- Carries the small servo motor that bends a robot's wrist through a toothed belt, and sets the belt's tension.
- Datum: the motor's axis, x away from the wrist.
- Motor: 60 mm square, pilot 50 mm, four M5 screws on a 70 mm circle at 45°. They come from the motor's side and reach 5 mm past its flange.
- Ledge in the forearm: four M5 threads at x = −36 and 4, y = ±40. The motor hangs through a window in it.
- Belt: 150 mm between axes. The motor must move at least 7 mm toward the wrist, so that the endless belt passes over the pulleys' flanges, and 2 mm away from it for tension.
- Fitted through an opening with a round end of 53 mm radius about the motor's axis.
- Belt pull about 100 N at peak, plus preload.
- 300 a year.

The job is to hold a motor flat and let it slide, which a laser-cut plate with slots does. It is mild steel, tapped and zinc plated.

The 6.35 mm thickness takes the motor screws' full 5 mm of thread, one diameter. A 50.3 mm hole clears the motor's pilot.

Four slots, 5.5 mm wide, let the plate move 8 mm toward the wrist and 2.5 mm away. That covers the belt's fitting and its tension. Ordinary M5 heads would bear on little more than the slots' edges, so thick 15 mm washers go under them.

One end is round, with a 49 mm radius. Pushed out by 2.5 mm it reaches 51.5 mm and still passes the 53 mm opening. The other end is square and runs to x = −48, which gives the inner pair of slots enough steel round them.

CAD program (FreeCAD, mm):

```python
"""Motor plate."""

import math
import FreeCAD as App
import Part
from FreeCAD import Vector

CLEARANCE = {3: 3.4, 4: 4.5, 5: 5.5, 6: 6.6, 8: 9, 10: 11, 12: 13.5, 16: 17.5}


def polar(r, angle):
    return r * math.cos(math.radians(angle)), r * math.sin(math.radians(angle))


def ring(pcd, count, z, start=0):
    return [Vector(*polar(pcd / 2, start + 360 * k / count), z) for k in range(count)]


def grid(xs, ys, zs):
    return [Vector(x, y, z) for x in xs for y in ys for z in zs]


def line(a, b):
    return Part.LineSegment(a, b).toShape()


def arc(a, b, c):
    return Part.Arc(a, b, c).toShape()


MOTOR_PILOT, MOTOR_PCD, MOTOR_M = 50, 70, 5
MOTOR_PLATE_T, MOTOR_PLATE_R, MOTOR_PLATE_X = 6.35, 49, -48
CORNER_R = 4
BELT_SLACK, BELT_TAKE_UP = 8, 2.5  # the plate's travel either way; 7 inward lets the belt pass over a pulley's flange
MOTOR_5_SCREWS = ring(MOTOR_PCD, 4, 0, 45)
MOTOR_PLATE_SCREWS = grid((-36, 4), (-40, 40), [0])


def outline():
    """The round plate with a square left side, whose corners and junctions with the circle are rounded."""
    r, x, f = MOTOR_PLATE_R, MOTOR_PLATE_X, CORNER_R
    # centre of the fillet between the left side and the circle
    cx = x - f
    cy = math.sqrt((r + f) ** 2 - cx ** 2)
    half = math.atan2(cy, -cx) / 2
    tx, ty = cx * r / (r + f), cy * r / (r + f)
    d = f * math.sqrt(0.5)

    def side(s):
        return [
            line(Vector(0, s * r, 0), Vector(x + f, s * r, 0)),
            arc(Vector(x + f, s * r, 0), Vector(x + f - d, s * (r - f + d), 0), Vector(x, s * (r - f), 0)),
            line(Vector(x, s * (r - f), 0), Vector(x, s * cy, 0)),
            arc(Vector(x, s * cy, 0),
                Vector(cx + f * math.cos(half), s * (cy - f * math.sin(half)), 0),
                Vector(tx, s * ty, 0)),
        ]

    right = arc(Vector(0, -r, 0), Vector(r, 0, 0), Vector(0, r, 0))
    left = arc(Vector(tx, ty, 0), Vector(-r, 0, 0), Vector(tx, -ty, 0))
    return Part.Wire([right] + side(1) + [left] + side(-1)[::-1])


def slot(centre, length, width):
    """A slot along x through the plate; length is between the centres of its ends."""
    h, r = length / 2, width / 2
    wire = Part.Wire([
        line(Vector(-h, -r, 0), Vector(h, -r, 0)),
        arc(Vector(h, -r, 0), Vector(h + r, 0, 0), Vector(h, r, 0)),
        line(Vector(h, r, 0), Vector(-h, r, 0)),
        arc(Vector(-h, r, 0), Vector(-h - r, 0, 0), Vector(-h, -r, 0)),
    ])
    return Part.Face(wire).extrude(Vector(0, 0, MOTOR_PLATE_T + 2)).translated(centre - Vector(0, 0, 1))


def drill(place, d):
    return Part.makeCylinder(d / 2, MOTOR_PLATE_T + 2, place - Vector(0, 0, 1))


part = Part.Face(outline()).extrude(Vector(0, 0, MOTOR_PLATE_T))

cuts = [drill(Vector(0, 0, 0), MOTOR_PILOT + 0.3)]
for p in MOTOR_PLATE_SCREWS:  # slots that set the belt's tension
    cuts.append(slot(p + Vector((BELT_SLACK - BELT_TAKE_UP) / 2, 0, 0), BELT_SLACK + BELT_TAKE_UP, CLEARANCE[5]))
cuts += [drill(p, MOTOR_M) for p in MOTOR_5_SCREWS]

result = part.cut(cuts)
Part.show(result)
```
